This part covers the end of a linear carriage, pushes chips off the rail before they reach a soft seal, and provides every M3 thread there: for a grease nipple or plugs, and for a customer's bellows. Taking the body's end face, centre plane and mounting face as datums, its face lies 12 mm out from the body, over a plastic cap whose tab seats are 20.99 from the centre, the lower ones slotted 4 mm wide down to 19.9 so that a thread collar can slide in, and whose spring barbs, 3.3 high, catch 9.8 from the body at height 16.6. Ports sit 3.35 high, at the centre and 7 along each side; bellows threads are 16.25 from the centre, 7.3 high; 4 mm shoulder screws pass at 11.4, 5.6 high. The rail is 20 wide from height 9.25, with a groove in each side centred at 17, 6.8 high at its floor 6.2 from the centre, and ball tracks that reach in to 8 from the centre and widen its mouth to 10.2; 100,000 a year, in oil and dust.

Chips and oil call for a hard, rust-free edge, and the volume pays for a progressive die: stainless 304, 0.61 mm thick, stamped and folded, then tumbled and passivated.

The opening follows the rail 0.6 mm off its flat faces, with tongues that reach into the side grooves. It scrapes without touching.

Two tabs fold round each side of the cap. The upper one has a 3.9 mm window for the barb, which leaves 0.3 mm above and below. The lower one is round-ended, 4.5 mm wide, and carries the side port. The bend radius equals the sheet's thickness.

Sheet of 0.61 mm is too thin for an M3 thread, so collars are drawn 0.75 mm inward at all five places, which gives 1.36 mm of thread. That suits plugs and a nipple; bellows screws must be tightened lightly. The two screw holes are 4.2 mm, plain.

The model, in FreeCAD:

```python
"""End plate. Scraper plate with five M3 threads, and a latch tab and a port tab folded round each side of the cap."""

import math

import FreeCAD as App
import Part
from FreeCAD import Vector

RAIL_W, RAIL_H, GUIDE_H = 20, 20.75, 30
RAIL_TOP = GUIDE_H - RAIL_H
WAIST_Y = 6.2
PLATE_GAP = 0.6
PLAY = 0.1
MID_Z = 17
LOAD_Y = RAIL_W / 2
M3 = 3
SCREW_Y = 11.4
SCREW_Z = 5.6
SCREWS = [(-SCREW_Y, SCREW_Z), (SCREW_Y, SCREW_Z)]
SHEET, PLATE_X, TAB_Y = 0.61, 12, 21.7
PLATE_BACK, BEND_R = PLATE_X - SHEET, SHEET
BEND_Y = TAB_Y - SHEET - BEND_R
PORT_X, PORT_Z, PORT_TAB_W = 7, 3.35, 4.5  # M3 ports for a DIN 3405 nipple
PORT_Z0, PORT_Z1 = PORT_Z - PORT_TAB_W / 2, PORT_Z + PORT_TAB_W / 2
LATCH_Z0, LATCH_Z1, LATCH_X0, LATCH_X1, LATCH_R0, LATCH_R1 = 9.5, 20.1, 6.2, 8.9, 1, 1.8
WINDOW_X, WINDOW_Y, WINDOW_Z, WINDOW_H = 9.7, 19.6, 16.6, 3.9
PLATE_Y, PLATE_TOP, LOBE_Z, CORNER_R, COLLAR_H = 19.4, 23.5, 0.5, 0.4, 0.75  # the plate's face and its collars
FIXINGS = [(-16.25, 7.3), (16.25, 7.3)]  # M3 threads for wipers and bellows
FACE_THREADS = [(0, PORT_Z), *FIXINGS]
COLLAR_D = M3 + SHEET
SCRAPE_Y, TONGUE_Y, TONGUE_ROOT, TONGUE_TIP, TONGUE_R, OPENING_R = LOAD_Y + PLATE_GAP, WAIST_Y + PLATE_GAP, 4.5, 2.8, 0.6, 1.2
STEP_Y, STEP_R = 8.7, 1.2  # the tongue's step into the rail's ball tracks
PLATE_LOBE = [(3, LOBE_Z, 2), (6, PORT_Z0, 2)]
PLATE_TONGUE = [(SCRAPE_Y, TONGUE_ROOT, CORNER_R), (STEP_Y, TONGUE_ROOT, STEP_R), (STEP_Y, TONGUE_TIP, CORNER_R), (TONGUE_Y, TONGUE_TIP, TONGUE_R)]
PLATE_OPENING = [(SCRAPE_Y, PLATE_TOP, CORNER_R), *[(y, MID_Z + z, r) for y, z, r in PLATE_TONGUE],
                 *[(y, MID_Z - z, r) for y, z, r in reversed(PLATE_TONGUE)], (SCRAPE_Y, RAIL_TOP - PLATE_GAP, OPENING_R)]
CAP_L = 12.2
CAP_Y = 21.7
SHOULDER_D = 4
SCREW_HOLE = SHOULDER_D + 2 * PLAY
X, Y, Z = Vector(1, 0, 0), Vector(0, 1, 0), Vector(0, 0, 1)


def mirrored(half):
    """A whole outline from its +y half."""
    return [*half, *[(-y, *rest) for y, *rest in reversed(half)]]


def rounded(corners, u_axis, v_axis):
    """A polygon face from (u, v) or (u, v, corner radius)."""
    points = [u_axis * corner[0] + v_axis * corner[1] for corner in corners]
    bends = []
    for i, corner in enumerate(corners):
        point = points[i]
        if len(corner) == 2:
            bends.append((point, point, point))
            continue
        radius = corner[2]
        back = (points[i - 1] - point).normalize()
        ahead = (points[(i + 1) % len(points)] - point).normalize()
        half_angle = back.getAngle(ahead) / 2
        setback = radius / math.tan(half_angle)
        inward = (back + ahead).normalize()
        middle = point + inward * (radius / math.sin(half_angle) - radius)
        bends.append((point + back * setback, middle, point + ahead * setback))
    edges = []
    for i, (start, middle, end) in enumerate(bends):
        edges.append(Part.LineSegment(bends[i - 1][2], start).toShape())
        if len(corners[i]) == 3:
            edges.append(Part.Arc(start, middle, end).toShape())
    return Part.Face(Part.Wire(edges))


def tab_outlines():
    """The plate's latch tab and port tab in (x, z), both running on past the plate's face."""
    latch = rounded([(LATCH_X0, LATCH_Z0, LATCH_R0), (2 * PLATE_X, LATCH_Z0), (2 * PLATE_X, LATCH_Z1), (LATCH_X1, LATCH_Z1, LATCH_R1)], X, Z)
    port_end = Part.Arc(
        Vector(PORT_X, 0, PORT_Z1), Vector(PORT_X - PORT_TAB_W / 2, 0, PORT_Z), Vector(PORT_X, 0, PORT_Z0)
    ).toShape()
    port_sides = Part.makePolygon([
        Vector(PORT_X, 0, PORT_Z0), Vector(2 * PLATE_X, 0, PORT_Z0),
        Vector(2 * PLATE_X, 0, PORT_Z1), Vector(PORT_X, 0, PORT_Z1),
    ])
    port = Part.Face(Part.Wire([port_end, *port_sides.Edges]))
    return [latch, port]


# A channel, cut to the tabs' outlines
tabs = Part.makeCompound([
    outline.translated(Y * (-2 * TAB_Y)).extrude(Y * (4 * TAB_Y)) for outline in tab_outlines()
])
channel = rounded(mirrored([
    (TAB_Y - SHEET, PLATE_BACK, BEND_R), (TAB_Y - SHEET, 0), (TAB_Y, 0), (TAB_Y, PLATE_X, BEND_R + SHEET)]), Y, X)
plate = (
    channel.extrude(Z * PLATE_TOP)
    .cut(Part.makeBox(3 * PLATE_X, 2 * BEND_Y, 3 * PLATE_TOP, Vector(-PLATE_X, -BEND_Y, -PLATE_TOP)))
    .common(tabs)
)

# The face between the bends
face = rounded(mirrored([
    *PLATE_LOBE, (BEND_Y, PORT_Z0), (BEND_Y, PORT_Z1), (PLATE_Y, PORT_Z1, CORNER_R), (PLATE_Y, LATCH_Z0, CORNER_R),
    (BEND_Y, LATCH_Z0), (BEND_Y, LATCH_Z1), (PLATE_Y, LATCH_Z1, CORNER_R), (PLATE_Y, PLATE_TOP, CORNER_R), *PLATE_OPENING]), Y, Z)
face = face.translated(X * PLATE_BACK).extrude(X * SHEET)
window_w = 2 * (CAP_Y - WINDOW_Y)
windows = [
    Part.makeBox(CAP_L, window_w, WINDOW_H, Vector(WINDOW_X, y - window_w / 2, WINDOW_Z - WINDOW_H / 2))
    for y in (-CAP_Y, CAP_Y)
]
plate = plate.fuse(face).cut(windows)

# Drawn thread collars and screw holes
side_collar = Part.makeCylinder(COLLAR_D / 2, COLLAR_H, Vector(PORT_X, TAB_Y - SHEET - COLLAR_H, PORT_Z), Y)
side_collars = [side_collar, side_collar.mirror(Vector(0, 0, 0), Y)]
side_threads = Part.makeCylinder(M3 / 2, 4 * TAB_Y, Vector(PORT_X, -2 * TAB_Y, PORT_Z), Y)
face_collars = [
    Part.makeCylinder(COLLAR_D / 2, COLLAR_H, Vector(PLATE_BACK - COLLAR_H, y, z), X) for y, z in FACE_THREADS
]
face_threads = [
    Part.makeCylinder(M3 / 2, SHEET + COLLAR_H, Vector(PLATE_BACK - COLLAR_H, y, z), X) for y, z in FACE_THREADS
]
screw_holes = [Part.makeCylinder(SCREW_HOLE / 2, SHEET, Vector(PLATE_BACK, y, z), X) for y, z in SCREWS]
plate = plate.multiFuse([*side_collars, *face_collars]).cut([side_threads, *face_threads, *screw_holes])

result = plate.removeSplitter()
Part.show(result)
```
